At a robot's elbow a pin runs through the arm's eye and is carried by a cheek on each side. One of these parts holds each end of the pin and clamps the bearings.

Datum: middle of the eye, distances along the pin.
- Pin: 20 mm diameter, 67 mm long, centred.
- Bearing inner rings end at 20 mm. A shim of about 1 mm, 25 mm outside, is picked at assembly to remove end play.
- Cheek: from 21 to 45 mm, with a 26 mm bore and four M4 threads, 10 mm deep, on a 50 mm circle. Its outer land is 62 mm across.
- Radial load at each end of the pin: up to 3.8 kN in a crash.
- It must go in from outside, with the arm already between the cheeks.
- Indoor, dusty. 400 a year.

The cheek's bore is wider than the pin, so a flanged bush can enter from outside and do both jobs: carry the pin and press on the shim.

Its spigot is 25.98 mm across and 24 mm long, the cheek's full thickness, so its end stands at 21 mm against the shim. A 20 mm socket, 13 mm deep, takes the pin. The two sockets' floors are 68 mm apart and the pin is 67 mm, so the pin never bottoms and the force goes into the inner rings.

With 11 mm of useful depth between the chamfers, 3.8 kN gives 3800 / (20 × 11) = 17 MPa. That is easy for 7075, even with a 3 mm wall.

The flange is 61 mm by 4 mm and stays inside the 62 mm land. Countersunk M4 heads need 2.25 mm of that thickness and end flush. Everything but the four screw holes is round, so the cap is turned from bar and then countersunk in a jig.

The part in build123d (millimetres):

```python
"""Elbow cap."""

from math import acos, cos, radians, sin, tan
from build123d import *

CLEARANCE = {3: 3.2, 4: 4.5, 5: 5.5, 6: 6.6, 8: 9.0, 10: 11.0, 12: 13.5}  # ISO 273
COUNTERSINK = 9  # for ISO 10642 M4
LEAD = 0.5  # lead-in chamfer
SLIP = 0.02
SHIM = 1
B6004 = (20, 42, 12)
ARM_T = 40
CHEEK_ELBOW = 45
CAP_T = 4
ELBOW_CAP = (61, 50, 0, 26, CHEEK_ELBOW, ARM_T / 2, B6004)
CAP_SOCKET = 13  # the pin's seat in a cap


def polar(radius, angle, about=(0, 0)):
    return (about[0] + radius * cos(radians(angle)), about[1] + radius * sin(radians(angle)))


def circle_of(diameter, count, start=0):
    return [polar(diameter / 2, start + k * 360 / count) for k in range(count)]


def outline(corners):
    """A face from corners (x, y) or (x, y, radius)."""
    runs = []
    for before, corner, after in zip(corners[-1:] + corners[:-1], corners, corners[1:] + corners[:1]):
        at = Vector(corner[:2])
        if len(corner) == 2:
            runs.append([at])
            continue
        a, b = (Vector(before[:2]) - at).normalized(), (Vector(after[:2]) - at).normalized()
        half = acos(a.dot(b)) / 2
        leg, sag = corner[2] / tan(half), corner[2] / sin(half) - corner[2]
        runs.append([at + a * leg, at + (a + b).normalized() * sag, at + b * leg])
    edges = [Edge.make_three_point_arc(*run) for run in runs if len(run) == 3]
    edges += [Edge.make_line(a[-1], b[0]) for a, b in zip(runs, runs[1:] + runs[:1]) if (a[-1] - b[0]).length > 1e-6]
    face = Face(Wire(edges))
    return face if face.normal_at().Z > 0 else -face


def turned(profile):
    """A solid of revolution about z from corners (radius, z)."""
    with BuildPart() as body:
        revolve(Plane.XZ * outline(profile), Axis.Z)
    return body.part


def bored(diameter, depth, lead=LEAD, far_lead=0):
    r = diameter / 2
    mouth = [(r + lead, 0), (r, -lead)] if lead else [(r, 0)]
    end = [(r, far_lead - depth), (r + far_lead, -depth)] if far_lead else [(r, -depth)]
    return turned([(0, 0), *mouth, *end, (0, -depth)])


def cut(hole, points, face=Plane.XY):
    """Sinks a hole into a face at each point."""
    add([Location(face) * Pos(*point) * hole for point in points], mode=Mode.SUBTRACT)


def underside(z):
    """A face that looks down, with x as the piece's and y reversed."""
    return Plane((0, 0, z), x_dir=(1, 0, 0), z_dir=(0, 0, -1))


def cap_profile(cap):
    """The outside of a pivot cap from its face to the end of its spigot; its flange bears on z = 0."""
    r, spigot, end = cap[0] / 2, (cap[3] - SLIP) / 2, cap[5] + SHIM - cap[4]
    return [(r - 0.3, CAP_T), (r, CAP_T - 0.3), (r, 0), (spigot, 0), (spigot, end + LEAD), (spigot - LEAD, end)]


def countersunk(depth):
    return bored(CLEARANCE[4], depth, (COUNTERSINK - CLEARANCE[4]) / 2)


cap = ELBOW_CAP

profile = cap_profile(cap)
with BuildPart() as part:
    add(turned([(0, CAP_T), *profile, (0, profile[-1][1])]))
    cut(bored(cap[6][0], CAP_SOCKET), [(0, 0)], underside(profile[-1][1]))
    cut(countersunk(CAP_T), circle_of(cap[1], 4), Plane.XY.offset(CAP_T))

result = part.part
```
